- Lid of a small servo. It also keeps the circuit board in place and traps the lead's grommet.
- X from the case's middle, Z up from the lid's outer face.
- Middle case: meets it at Z 5.9, outline 40.8 x 20.1, inside 38.2 x 17.5 between corner bosses of radius 1.95.
- Screws: four of 2 x 32 at X ±17.9, Y ±7.6, driven from below. Heads are 3.8 across and 1.65 high and may not stand out. The threaded holes end at Z 34.3.
- Board: underside at Z 6.65, X -18.95 to -0.65, Y ±8.6, pressed upward against ribs.
- Motor terminals: down to Z 1.8 near X 9.15.
- Grommet neck: 5.2 wide and 2.9 high, in the -X wall, to be squeezed by 0.3. The middle case closes it from above.
- Used indoors; 50,000 a year.

The lid has to locate, clamp and clear, with no fastener beyond the four screws. It is moulded in PA6-GF30 with a 1.3 mm floor, which leaves 0.5 mm under the motor's terminals.

Eight small lips rise past the seam and enter the middle case with 0.05 mm of play. All end at Z 6.4 and six of them lie under the board. Lips up to its underside at Z 6.65 would only touch it and not press: a 1 mm board may come 0.1 mm thin, and would then lie loose by as much, or 0.1 mm thick, and would then prop the lid open. So the four along the long walls, which stand under the ribs, carry pointed ridges up to Z 6.85 that crush as the lid closes. The thinnest board, with its underside at Z 6.75, is then still pressed by 0.1 mm, and the thickest, at Z 6.55, leaves 0.15 mm for the crushed ridges.

The screw recesses are 1.75 mm deep. That hides the 1.65 mm heads and puts the tips at Z 33.75, short of the holes' ends. The recesses are open to the corners, and the floor thickens round them inside.

A notch 5.2 wide and 2.6 high, open at the seam, takes the grommet from above and squeezes its neck by the 0.3 mm asked. The gate sits in a dimple 0.35 mm deep, so its stub ends level with the outer face.

The model, in CadQuery:

```python
"""Bottom cover."""

from math import radians, tan
import cadquery as cq

LENGTH = 40.8
WIDTH = 20.1
CORNER_R = 0.9
SEAM_BREAK = 0.15
DRAFT = 0.5
LOW_SEAM = 5.9
WALL = 1.3
ROOM_FILLET = 0.4
LIP_WALL = 0.8
LIP_PLAY = 0.05
LEAD_IN = 0.3
SCREW_X, SCREW_Y = 17.9, 7.6
SCREW_HOLE_D, SCREW_BOSS_R = 2.3, 1.95
ADJUSTER_Z = 14.65
BOARD_RIB_X = (-13.5, -3)
BEVEL_HEIGHT, BEVEL_WIDTH = 2.1, 1.6
RECESS_R, RECESS_DEPTH = 2.4, 1.75
DIMPLE_D, DIMPLE_DEPTH, GATE_D = 1.9, 0.35, 0.9
FLOOR, INNER_BEVEL = 1.3, 1.1
END_LIP_Y, LIP_LENGTH = 4.4, 1.2
BOARD_GAP, BOARD_PRESS = 0.25, 0.2  # from the board's underside: down to the lips, and up to the tips of their uncrushed ridges
RIDGE_WIDTH, RIDGE_LENGTH = 0.4, 0.8
NECK_WIDTH = 5.2
NECK_HEIGHT = 2.6
BOARD_THICK = 1
TRIMMER_AXIS_H = 7
BOARD_TOP = ADJUSTER_Z - TRIMMER_AXIS_H
BOARD_Z = BOARD_TOP - BOARD_THICK
ROOM_X, ROOM_Y = LENGTH / 2 - WALL, WIDTH / 2 - WALL
SCREWS = [(i * SCREW_X, j * SCREW_Y) for i in (1, -1) for j in (-1, 1)]


def lean(height):
    """What the draft takes off a wall over this height."""
    return abs(height) * tan(radians(DRAFT))


def level(z):
    return cq.Workplane("XY", origin=(0, 0, z))


def case_outline(z, inset=0.0):
    """The outside of the case, which is widest at the lower seam."""
    inset += lean(z - LOW_SEAM)
    outline = (
        cq.Sketch()
        .rect(LENGTH - 2 * inset, WIDTH - 2 * inset)
        .vertices()
        .fillet(CORNER_R - lean(z - LOW_SEAM))
    )
    return outline.moved(cq.Location((0, 0, z)))


def room_outline(z):
    """The inside of the case, between its four screw bosses; it is widest at the lower seam."""
    inset = lean(z - LOW_SEAM)
    boss = SCREW_BOSS_R + inset
    x, y = ROOM_X - inset, ROOM_Y - inset
    room = (
        cq.Sketch()
        .rect(2 * x, 2 * y)
        .rarray(2 * x, 2 * y, 2, 2)
        .rect(2 * (x - SCREW_X + boss), 2 * (y - SCREW_Y + boss), mode="s")
        .reset()
        .vertices("not (<X or >X or <Y or >Y)")
        .fillet(boss)
        .reset()
        .vertices("<X or >X or <Y or >Y")
        .fillet(ROOM_FILLET - inset)
    )
    return room.moved(cq.Location((0, 0, z)))


def screw_cones(z, bottom_r, top_r, height):
    """Four upright cones on the axes of the case screws."""
    cone = cq.Solid.makeCone(bottom_r, top_r, height, cq.Vector(0, 0, z))
    return cq.Workplane("XY").pushPoints(SCREWS).eachpoint(lambda loc: cone.moved(loc))


def bottom_room():
    """The hollow of the bottom cover, which follows the bevel and the screw recesses."""
    bevelled = (
        level(FLOOR)
        .box(2 * (ROOM_X + INNER_BEVEL), 2 * (ROOM_Y + INNER_BEVEL), LOW_SEAM, centered=(True, True, False))
        .faces("<Z")
        .edges()
        .chamfer(2 * INNER_BEVEL)
    )
    return (
        cq.Workplane("XY")
        .placeSketch(room_outline(0), room_outline(LOW_SEAM))
        .loft(ruled=True)
        .intersect(bevelled)
        .cut(screw_cones(0, RECESS_R + WALL + 0.3, RECESS_R + WALL - 0.3, RECESS_DEPTH + WALL))
    )


cover = (
    cq.Workplane("XY")
    .placeSketch(
        case_outline(0, BEVEL_WIDTH),
        case_outline(BEVEL_HEIGHT),
        case_outline(LOW_SEAM - SEAM_BREAK),
        case_outline(LOW_SEAM, SEAM_BREAK),
    )
    .loft(ruled=True)
    .cut(bottom_room())
)

# Lips on drafted posts: they enter the middle case, and end short of the board
lips = [cq.Location((x, j * ROOM_Y, 0), (0, 0, 1), -90 * j) for x in BOARD_RIB_X for j in (-1, 1)]
lips += [cq.Location((i * ROOM_X, j * END_LIP_Y, 0), (0, 0, 1), 90 + 90 * i) for i in (-1, 1) for j in (-1, 1)]
foot = lean(LOW_SEAM - FLOOR)
post = (
    level(FLOOR)
    .center(LIP_PLAY + LIP_WALL + foot - (LIP_WALL + LEAD_IN) / 2, 0)
    .rect(LIP_WALL + LEAD_IN, LIP_LENGTH + 2 * foot)
    .extrude(LOW_SEAM - FLOOR, taper=DRAFT)
)
tip = (
    level(LOW_SEAM)
    .center(LIP_PLAY + LIP_WALL / 2, 0)
    .rect(LIP_WALL, LIP_LENGTH)
    .extrude(BOARD_Z - BOARD_GAP - LOW_SEAM, taper=10 * DRAFT)
)
for lip in lips:
    cover = cover.union(cq.Workplane(obj=post.val().moved(lip)))
    cover = cover.union(cq.Workplane(obj=tip.val().moved(lip)))

# Pointed ridges on the four lips under the ribs: they crush against the board as the lid closes
for x in BOARD_RIB_X:
    for j in (-1, 1):
        y, z = j * (ROOM_Y - LIP_PLAY - LIP_WALL / 2), BOARD_Z - BOARD_GAP
        ridge = (
            cq.Workplane("YZ", origin=(x, 0, 0))
            .polyline([(y - RIDGE_WIDTH / 2, z), (y + RIDGE_WIDTH / 2, z), (y, z + BOARD_GAP + BOARD_PRESS)])
            .close()
            .extrude(RIDGE_LENGTH / 2, both=True)
        )
        cover = cover.union(ridge)

# The grommet's notch, the screw recesses and holes, and the gate's dimple
notch = cq.Workplane("XY", origin=(-LENGTH / 2, 0, LOW_SEAM - NECK_HEIGHT)).box(
    4 * WALL, NECK_WIDTH, NECK_HEIGHT, centered=(True, True, False)
)
# Four blocks, each rounded about a case screw and open to its corner
recesses = (
    cq.Workplane("XY")
    .rarray(2 * (SCREW_X + 2 * RECESS_R), 2 * (SCREW_Y + 2 * RECESS_R), 2, 2)
    .rect(4 * RECESS_R, 4 * RECESS_R)
    .offset2D(RECESS_R)
    .extrude(RECESS_DEPTH, taper=6 * DRAFT)
)
holes = screw_cones(
    RECESS_DEPTH, SCREW_HOLE_D / 2 - lean(LOW_SEAM - RECESS_DEPTH), SCREW_HOLE_D / 2, LOW_SEAM - RECESS_DEPTH
)
dimple = cq.Solid.makeCone(DIMPLE_D / 2, DIMPLE_D / 2 - DIMPLE_DEPTH / 2, DIMPLE_DEPTH)
gate = cq.Solid.makeCone(GATE_D / 2, GATE_D / 2 + 4 * lean(DIMPLE_DEPTH), DIMPLE_DEPTH)
cover = cover.cut(notch).cut(recesses).cut(holes).cut(cq.Workplane(obj=dimple)).union(cq.Workplane(obj=gate))

result = cover
```
